Please design the foot that holds the root end of a drone's contact arm, a 16 mm aluminium tube, without play. Ten a year, indoors.

Datum: the flat face of the yoke it stands on, on the tube's axis. The tube ends 2 mm above it and has a 4.3 mm cross hole 8 mm up, running sideways. A socket round the tube sits on your part 17 mm up. Four M3 screws run from the yoke through your part into the socket, at ±8 mm up and down and ±10.5 mm sideways; they go in last.

On the arm's upper side a circuit board's bed passes 13.5 mm from the axis. The underside lands on a rubber stop, 13 mm below the axis, with 22 N. The joint sees 2.1 N m of bending, and the tube must not turn or pull out.

A printed bore can't be trusted to fit a tube without play, so this one closes. The shoe is a sintered PA12 block, 26 × 32 × 17 mm, with a 16.2 mm bore that stands upright in the printer. A 1.6 mm slit opens it along the underside.

An M4 bolt through a 4.3 mm cross hole does two jobs: it pins the tube against turning and pulling out, and draws the jaws onto it. The jaws must be free to move while that happens. The two M3 screws that cross them therefore pass in slots 4.4 mm long, which give 0.7 mm each way; the other two have plain 3.4 mm holes. Tightened afterwards, the screws hold the jaws as set.

The tube stands on a 2 mm floor with a 12 mm opening. The 26 mm depth puts the underside on the stop at 13 mm and keeps 0.5 mm from the board's bed.

CAD program (build123d, mm):

```python
"""Tube shoe. Takes the tube's end; the cross bolt pins the tube and draws the slit bore onto it.
Its nut is tightened to 0.3 N m over its running torque before the root screws go in, which then hold the jaws as set."""

from build123d import *

UP = (Align.CENTER, Align.CENTER, Align.MIN)
CORNERS = ((1, 1), (-1, 1), (-1, -1), (1, -1))
M4_CLEAR = 4.3
LEAD_IN = 0.5
SLIT_W = 1.6
YOKE_L = 44
ROOT_BOLTS = [(a * 8, b * 10.5) for a, b in CORNERS]
TUBE_D = 16
TUBE_WALL = 1
TUBE_START = 46
TUBE_PLAY = 0.2
SHOE_SIZE = (26, 32, 17)
SHOE_BOLT_Z = 52
SHOE_HOLE_D, JAW_SLOT_L = 3.4, 4.4  # the root screws pass the shoe's jaws in slots
TUBE_BORE = TUBE_D + TUBE_PLAY

depth, width, height = SHOE_SIZE
with BuildPart() as shoe:
    Box(*SHOE_SIZE, align=UP)
    fillet(shoe.edges().filter_by(Axis.Z), 3)
    with Locations((0, 0, TUBE_START - YOKE_L)):
        Cylinder(TUBE_BORE / 2, height, align=UP, mode=Mode.SUBTRACT)
    with Locations((0, 0, height - 2 * LEAD_IN)):
        Cone(TUBE_BORE / 2 - LEAD_IN, TUBE_BORE / 2 + LEAD_IN, 2 * LEAD_IN, align=UP, mode=Mode.SUBTRACT)
    Hole(TUBE_D / 2 - TUBE_WALL - 1)
    Box(depth, SLIT_W, height, align=(Align.MAX, Align.CENTER, Align.MIN), mode=Mode.SUBTRACT)
    with Locations(*[(x, y) for x, y in ROOT_BOLTS if x > 0]):
        Hole(SHOE_HOLE_D / 2)
    with BuildSketch():
        with Locations(*[(x, y) for x, y in ROOT_BOLTS if x < 0]):
            SlotOverall(JAW_SLOT_L, SHOE_HOLE_D, rotation=90)
    extrude(amount=height, mode=Mode.SUBTRACT)
    with Locations(Pos(0, 0, SHOE_BOLT_Z - YOKE_L) * Rot(90, 0, 0)):
        Hole(M4_CLEAR / 2)

result = shoe.part
```
